Between a robot's tool flange and its gripper we need 250 mm of distance. Two round steel flanges of S355, 18 mm thick, make the ends. You design what stands between them; the three become one piece for good.

From the upper flange's outer face as zero, the lower one's outer face is at 250 mm. Each flange has a recess in its inner face, 85.4 mm wide and 4 mm deep, concentric with its locating rim. M10 screws stand on a 125 mm circle. On the upper flange's inner face lie their heads, 16 mm across, and a long key must reach them past your part. On the lower one's lie nuts, 18.5 mm across corners.

Each swing of the loaded gripper bends the adapter with up to 1,230 N m, an emergency stop with 3,000. It is all payload, so keep it light. 1,000 robots a year, one each.

Bending from every side asks for a round tube. It is 95 mm outside with a 10 mm wall, which gives 51.5 cm³. A swing makes 24 MPa and an emergency stop 58. The low everyday figure matters, because the welds at the ends are loaded at every cycle, and bear more than the tube does.

The diameter is about as large as the screws allow: their heads begin at 109 mm and the nuts' corners at 106.5, so 7 mm remain on each side at the upper flange and 5.8 at the lower one for weld and tools.

The tube is 222 mm long and enters each flange's recess by 4 mm. There it is turned down to an 85 mm spigot, which centres the flange before welding. From the spigot a bevel 9 mm long runs out to the full diameter. The weld fills it, and so joins half the wall and not just the skin. Alone, that half has 30.2 cm³, and would bear 41 MPa in a swing and 99 in an emergency stop. So a fillet goes on top, 5 mm wide on the flange and 10 mm along the tube. Together they are 8.9 mm thick. Less 2 mm for a poor root, that leaves 6.9 mm on a mean circle of 90 mm, or 44 cm³: 28 MPa in a swing and 68 in an emergency stop. The fillet ends at 105 mm, less than 1 mm from the nuts' corners, so it must not be laid wider. S355 matches the flanges and welds without preheating at this thickness. The whole is zinc-plated after welding.

The part in build123d (millimetres):

```python
"""Adapter tube. The upper flange's outer face is z = 0, and the lower one's is z = -250."""

import math
from functools import cache
from typing import NamedTuple
from build123d import *

CENTRE = [(0, 0)]
WAYS = {"+X": (1, 0, 0), "-X": (-1, 0, 0), "+Y": (0, 1, 0), "-Y": (0, -1, 0), "+Z": (0, 0, 1), "-Z": (0, 0, -1)}


def facing(way, x=0, y=0, z=0):
    """The plane of a face through (x, y, z) that looks that way."""
    return Plane((x, y, z), x_dir=WAYS["+Y" if "X" in way else "+X"], z_dir=WAYS[way])


class Holes(NamedTuple):
    """Like holes that go into a face. With a pitch they are tapped; sunk is a counterbore's diameter and depth."""

    face: Plane
    spots: list
    d: float
    depth: float
    through: bool = False
    pitch: float = 0
    sunk: tuple = (0, 0)
    fit: bool = False

    @property
    def drilled(self):
        """Blind threads are drilled three pitches deeper."""
        return self.depth + (0 if self.through else 3 * self.pitch)


def outline(corners):
    """A closed wire through (x, y) or (x, y, corner radius)."""
    points, turns, edges = [Vector(*c[:2]) for c in corners], [], []
    for k, (corner, p) in enumerate(zip(corners, points)):
        r = corner[2] if len(corner) > 2 else 0
        back, on = (points[k - 1] - p).normalized(), (points[(k + 1) % len(points)] - p).normalized()
        half = math.radians(back.get_angle(on)) / 2
        leg = r / math.tan(half)
        turns.append([p + back * leg, p + (back + on).normalized() * (r / math.sin(half) - r), p + on * leg] if r else [p])
    for this, following in zip(turns, turns[1:] + turns[:1]):
        if len(this) > 1:
            edges.append(Edge.make_three_point_arc(*this))
        if (following[0] - this[-1]).length > 1e-6:
            edges.append(Edge.make_line(this[-1], following[0]))
    return Wire(edges)


def spin(profile, face=Plane.XY, mode=Mode.ADD):
    """Revolves (radius, height) corners about the face's normal."""
    side = Plane(face.origin, x_dir=face.x_dir, z_dir=-face.y_dir)
    revolve(side * Face(outline(profile)), Axis(face.origin, face.z_dir), mode=mode)


ADAPTER_PLATE = 18
ADAPTER_LENGTH = 250
ADAPTER_TUBE = 95
ADAPTER_WALL = 10
ADAPTER_SPIGOT, ADAPTER_BEVEL = 85, 9  # each end of the tube is bevelled for its weld, down to a spigot that centres it
ADAPTER_RECESS = Holes(facing("-Z"), CENTRE, ADAPTER_SPIGOT + 0.4, 4)
ADAPTER_INSET, ADAPTER_BORE = ADAPTER_PLATE - ADAPTER_RECESS.depth, ADAPTER_TUBE - 2 * ADAPTER_WALL
ADAPTER_END = [(ADAPTER_BORE / 2, ADAPTER_INSET), (ADAPTER_SPIGOT / 2, ADAPTER_INSET), (ADAPTER_SPIGOT / 2, ADAPTER_PLATE), (ADAPTER_TUBE / 2, ADAPTER_PLATE + ADAPTER_BEVEL)]
ADAPTER_PROFILE = [*((r, z - ADAPTER_LENGTH) for r, z in ADAPTER_END), *((r, -z) for r, z in reversed(ADAPTER_END))]


@cache
def make_adapter_tube():
    with BuildPart() as tube:
        spin(ADAPTER_PROFILE)
    return tube.part


result = make_adapter_tube()
```
